Locate the foot of a 9 kg battery on the steel fender of a tracked sprayer. The battery is 100 mm wide, 270 mm long and 220 mm high, and stands on rubber 3 mm thick, squeezed to 2.5 mm; the same rubber lies along both long sides, in a strip from 6 to 24 mm above the fender. A steel band over the top comes down close against both short ends and holds the battery there. From the battery's centreline, a frame tube stands 57.5 mm to one side. Bumps push sideways with up to 265 N. The yearly need is 400.

The band already holds the battery's ends and top, so this part only has to stop the foot sliding sideways. A shallow channel does that: 2 mm S235 sheet, laser-cut and bent twice, which can be welded straight to the fender.

The channel is 105 mm wide inside, the battery plus 2.5 mm of squeezed rubber on each side. Outside it measures 109 mm, which leaves 3 mm to the frame tube. The lips stand 25 mm high, just covering the rubber strips. If one lip takes the whole 265 N, 13 mm above the floor, its root sees 265 × 13 / (250 × 2² / 6) = 21 MPa. The length is 250 mm, so each end stops 10 mm short of the battery and clears the band.

CAD program (CadQuery, mm):

```python
"""Battery tray."""

import cadquery as cq

PAD_T = 3
BATTERY = (100, 270, 220)
BATTERY_TRAY_T = 2
PAD_FITTED = PAD_T - 0.5  # clamp and tray squeeze the battery's pads

x, t = BATTERY[0] / 2 + PAD_FITTED, BATTERY_TRAY_T
length = BATTERY[1] - 20

inside = (
    cq.Workplane("XY", origin=(0, 0, t))
    .box(2 * x, length, 25 - t, centered=(True, True, False))
    .edges("|Y and <Z")
    .fillet(t)
)
tray = (
    cq.Workplane("XY")
    .box(2 * (x + t), length, 25, centered=(True, True, False))
    .edges("|Y and <Z")
    .fillet(2 * t)
    .cut(inside)
)

result = tray
```
